A steel work table stands on four legs of 50 x 50 mm tube, welded to a floor frame. Your piece ties two legs together at their feet, across the legs' narrower spacing. The legs' facing sides are 410 mm apart. The tie's ends lie on the frame, in line with the legs' middles; under its own middle the frame is open. People lean on the table while loading it: count on 500 N sideways at the top, 660 mm above the frame, shared by four leg joints. Everything is welded, then painted. Two per table, 200 a year.

I take 40 x 40 x 4 mm square tube in S235, sawn square to 410 mm, so that it drops between the legs and needs no other shaping. It is 10 mm narrower than the legs, which leaves a 5 mm ledge on each side for a fillet weld.

Strength is no issue. The push makes 500 x 0.66 / 4 = 83 N m at a joint; even if the tube took all of that, its 5,800 mm³ would see 14 MPa.

Both ends are closed by the legs, so the weld's hot air needs a way out. A 5 mm hole at mid-length does that. It is in the underside, out of sight, and lets water drain.

CAD program (CadQuery, mm):

```python
"""Short table rail."""

import cadquery as cq

VENT = 5
LEG_Y = 230
LEG_W = 50

w, h, wall = 40, 40, 4
length = 2 * LEG_Y - LEG_W

bore = (
    cq.Workplane("XY")
    .box(length, w - 2 * wall, h - 2 * wall)
    .edges("|X")
    .fillet(0.5 * wall)
)

# A vent for the welder in the underside
vent = cq.Workplane("XY", origin=(0, 0, -h / 2)).circle(VENT / 2).extrude(wall)

result = (
    cq.Workplane("XY")
    .box(length, w, h)
    .edges("|X")
    .fillet(1.5 * wall)
    .cut(bore)
    .cut(vent)
)
```
